- In a prosthetic finger a strut bends the middle joint. Two of these parts, side by side, carry its pull into the nylon middle segment.
- Datum: the joint's hinge, x along the segment, y toward the palm.
- Hinge pin: 2.5 mm, fixed in the segment's ears. It is pushed in through this part.
- Strut pin: 2 mm at (2.9, 4.2), held here. The strut is 1.5 mm thick and runs between the two parts.
- A second strut, for the tip joint, also runs between them, under whatever joins the two. It is highest with the finger open: its edge then reaches y = 2.4 at x = 9.
- The dark ball of the joint leaves a pocket 5.6 mm wide for the pair and the strut. With the finger open its floor is at y = 0.5, with a relief of 2.6 mm radius round the hinge.
- The segment can be slotted as far as x = 13, and up to a pad's floor at y = 7.5.
- Load on each part: 85 N in a hard grip, and 375 N once if the finger is wrenched free.
- 800 needed a year.

A nylon lug would creep under a 2 mm pin, so the pin sits in metal and the nylon is loaded over a long tang. I laser-cut the lever from 1.5 mm 7075 and ream its holes. Two of them with the strut between fit the 5.6 mm pocket.

The hub has a 2.3 mm radius and the eye 2.2 mm, which clears the ball's relief. The hinge hole is 2.52 mm to let its pin slide in; the eye is 2.0 mm to hold its pin.

The tang is 4.8 mm high and runs to x = 12.8, with its end corners chamfered to enter the slot. It is bonded, and a 1.5 mm cross pin at (8.2, 3.9) goes through both levers to line them up and back up the glue.

At worst 375 N × 5.1 mm = 1.9 N m. Even if all of that reached the section at the cross pin's hole, its edge would see about 440 MPa of the 503 it bears. A hard grip gives 100 MPa.

The part in CadQuery (millimetres):

```python
"""Middle lever."""

import math
import cadquery as cq

PIN_RUN = 0.02  # the hinge pin's hole is this much over size, so that the pin slides in
MIDDLE_LEVER = dict(hub=2.3, eye=2.2, tang=(0.8, 5.6, 12.8), pin=(8.2, 3.9))
TANG_LEAD = 0.6
TANG_PIN = 1.5
MIDDLE_JOINT = dict(pin=2.5, lug=(5.1, 55), lever=MIDDLE_LEVER)
LINK_PIN = 2
SHEET = 1.5  # struts, links and levers


def polar(radius, angle):
    return cq.Vector(radius * math.cos(math.radians(angle)), radius * math.sin(math.radians(angle)))


def lever(joint):
    """A plate that turns with the hinge pin, takes the driving pin in its eye, and is pinned and bonded with its tang in the segment."""
    hub, rim = joint["lever"]["hub"], joint["lever"]["eye"]
    low, high, end = joint["lever"]["tang"]
    reach, angle = joint["lug"]
    eye = polar(reach, angle)
    flank = angle + math.degrees(math.acos((hub - rim) / reach))
    eye_flank, hub_flank = eye + polar(rim, flank), polar(hub, flank)
    hub_x = math.sqrt(hub**2 - low**2)  # where the tang's low side meets the hub
    eye_x = eye.x + math.sqrt(rim**2 - (high - eye.y) ** 2)  # where its high side meets the eye
    return (
        cq.Workplane("XY")
        .moveTo(hub_x, low)
        .lineTo(end - TANG_LEAD, low)
        .lineTo(end, low + TANG_LEAD)
        .lineTo(end, high - TANG_LEAD)
        .lineTo(end - TANG_LEAD, high)
        .lineTo(eye_x, high)
        .threePointArc((eye.x, eye.y + rim), (eye_flank.x, eye_flank.y))
        .lineTo(hub_flank.x, hub_flank.y)
        .threePointArc((0, -hub), (hub_x, low))
        .close()
        .extrude(SHEET)
        .pushPoints([(0, 0)])
        .circle((joint["pin"] + PIN_RUN) / 2)
        .cutThruAll()
        .pushPoints([(eye.x, eye.y)])
        .circle(LINK_PIN / 2)
        .cutThruAll()
        .pushPoints([joint["lever"]["pin"]])
        .circle(TANG_PIN / 2)
        .cutThruAll()
    )


result = lever(MIDDLE_JOINT)
```
